If a gantry robot's nozzle snags, the bridge can tip off its rails. Four hooks reach under a ledge on the runway to hold it down. This part is the hook's fixed upper half; a separate toe is bolted on after the bridge is in place.

Sizes are outward from the carriage's side face and down from its underside:
- The side face is 12 mm plate, and welding to it is allowed.
- The ledge reaches 50 mm out, with its underside at 205 mm down. On it lies a rack whose teeth reach 59 mm out, from 156 to 185 mm down. The hanger must pass both without touching.
- The toe is 15 mm plate and lies flat against the hanger. Two M12 screws hold it, 85 mm out, at 162 and 227 mm down.
- The toe bears on the ledge about 31 mm out, with up to 15 kN in a crash.
- 24 a year.

This part only works in a crash, so it may be stressed hard but must not let go. It is one flat piece of 15 mm S355, cut by laser, with no bends. The upper end stands 120 mm up the carriage's side for a long weld. From there the plate slopes out and drops as an arm 40 mm wide, from 65 to 105 mm out. That leaves 6 mm to the rack's teeth.

The load acts 54 mm inboard of the arm's middle. At 15 kN, tension and bending in the plate's plane give about 240 MPa at the upper screw hole. The toe lies beside the plate, 15 mm off its middle, which adds about 210 MPa. So one edge of the arm yields, while the section as a whole still holds. I accept a bent hook after such a crash.

Both holes are tapped M12 in the plate, so no nuts are needed behind it.

CAD program (FreeCAD, mm):

```python
"""Hook hanger. x runs outward from the carriage's middle, so its side face is at x = 100; y runs up from its underside."""

import FreeCAD as App
import Part
from FreeCAD import Vector

EDGE_BREAK = 0.3
LEDGE_Z = 3340
CARRIAGE_W = 200
CARRIAGE_Z = 3545
HOOK_Y = 185
HOOK_W = 40
HOOK_T = 15
HOOK_PLAY = 2
HOOK_Z = LEDGE_Z - HOOK_PLAY - CARRIAGE_Z
HOOK_BOLTS = [(HOOK_Y, HOOK_Z + z) for z in (-20, 45)]


def slab(outline, z0, z1, r=0):
    points = [Vector(x, y, z0) for x, y in outline]
    face = Part.Face(Part.makePolygon(points + points[:1]))
    solid = face.extrude(Vector(0, 0, z1 - z0))
    if r:
        corners = [e for e in solid.Edges if e.BoundBox.ZLength > (z1 - z0) / 2]
        solid = solid.makeFillet(r, corners)
    return solid


def holes(shape, d, z0, z1, points):
    return shape.cut([Part.makeCylinder(d / 2, z1 - z0, Vector(x, y, z0)) for x, y in points])


def break_edges(shape, cut_edges, size):
    """A size of 0 leaves the piece as it comes off the laser or saw."""
    return shape.makeChamfer(size, cut_edges) if size else shape


def make_hook_hanger(edge_break=EDGE_BREAK):
    side, inner, outer, foot = CARRIAGE_W / 2, HOOK_Y - HOOK_W / 2, HOOK_Y + HOOK_W / 2, HOOK_Z - HOOK_W
    p = slab([(side, 0), (inner, side - inner), (inner, foot), (outer, foot), (outer, -20), (side + 20, 120), (side, 120)], 0, HOOK_T, r=3)
    p = break_edges(p, [e for e in p.Edges if e.BoundBox.ZLength < HOOK_T / 2], edge_break)
    return holes(p, 12, 0, HOOK_T, HOOK_BOLTS)


result = make_hook_hanger()
Part.show(result)
```
